- Sits on the end of a drone's landing skid and meets the ground first.
- Skid: round tube, 18 mm outside, level. Its last 115 mm are free; inboard of that is a plastic clamp whose underside lies 11.5 mm below the tube's axis.
- The clamp mustn't touch flat ground before this part has given way a few millimetres.
- Hardest landing: 441 N on one foot.
- A user should be able to change it in the field with bare hands, yet it mustn't drop off in flight.
- Stones, mud, sun, crop chemicals.
- Four to a machine, 600 a year.

A foot that must give, grip a tube and come off by hand is a rubber sleeve. EPDM stands sun and weather, and 600 a year is enough for a simple compression mould.

The outside is 32 mm across, so the foot reaches 16 mm below the tube's axis, 4.5 mm lower than the clamp. It is 60 mm long. The bore is 17.4 mm, 0.6 under the tube, so the foot is stretched on and holds by itself. A 5 mm end wall covers the tube's edge, and a flared mouth starts it.

Solid rubber 7 mm thick would give little. Ten lengthwise cells, 50 mm deep, ring the bore and leave walls of about 1.5 mm inside and outside them, which can buckle and close up in a landing. At the flared mouth the inner wall thins to 0.5 mm and may tear as the foot is pushed on. Before the mould is made, the flare is to be cut from 1 mm to 0.5 mm a side, which leaves 1 mm there and still lets the tube in. The cells narrow from 4.4 to 3.6 mm so that the core draws out, and the mould parts at the open mouth. How far the foot gives at 441 N is to be tested.

CAD program (FreeCAD, mm):

```python
"""Skid foot. It stands 4.5 proud of the clamp, so that rubber and the skid's overhang take a landing first. z runs along the tube's axis, from the open mouth to the closed end."""

import math

import FreeCAD as App
import Part
from FreeCAD import Vector

SKID_Z = 16
TUBE_D = 18
FOOT_L, FOOT_END, FOOT_GRIP = 60, 5, 0.6
FOOT_CELLS, FOOT_CELL_D, FOOT_CELL_R, FOOT_CELL_L = 10, 4.4, 12.4, 50  # they give in a landing


def foot_body():
    foot = Part.makeCylinder(SKID_Z, FOOT_L)
    top = [e for e in foot.Edges if e.CenterOfMass.z > FOOT_L - 0.01]
    return foot.makeFillet(5, top)


foot = foot_body()
r = (TUBE_D - FOOT_GRIP) / 2
foot = foot.cut(Part.makeCone(r + 1, r, 1.5))
foot = foot.cut(Part.makeCylinder(r, FOOT_L - FOOT_END - 1.5, Vector(0, 0, 1.5)))
for i in range(FOOT_CELLS):
    a = 2 * math.pi * i / FOOT_CELLS
    at = Vector(FOOT_CELL_R * math.cos(a), FOOT_CELL_R * math.sin(a), 0)
    foot = foot.cut(Part.makeCone(FOOT_CELL_D / 2, FOOT_CELL_D / 2 - 0.4, FOOT_CELL_L, at))

result = foot.removeSplitter()
Part.show(result)
```
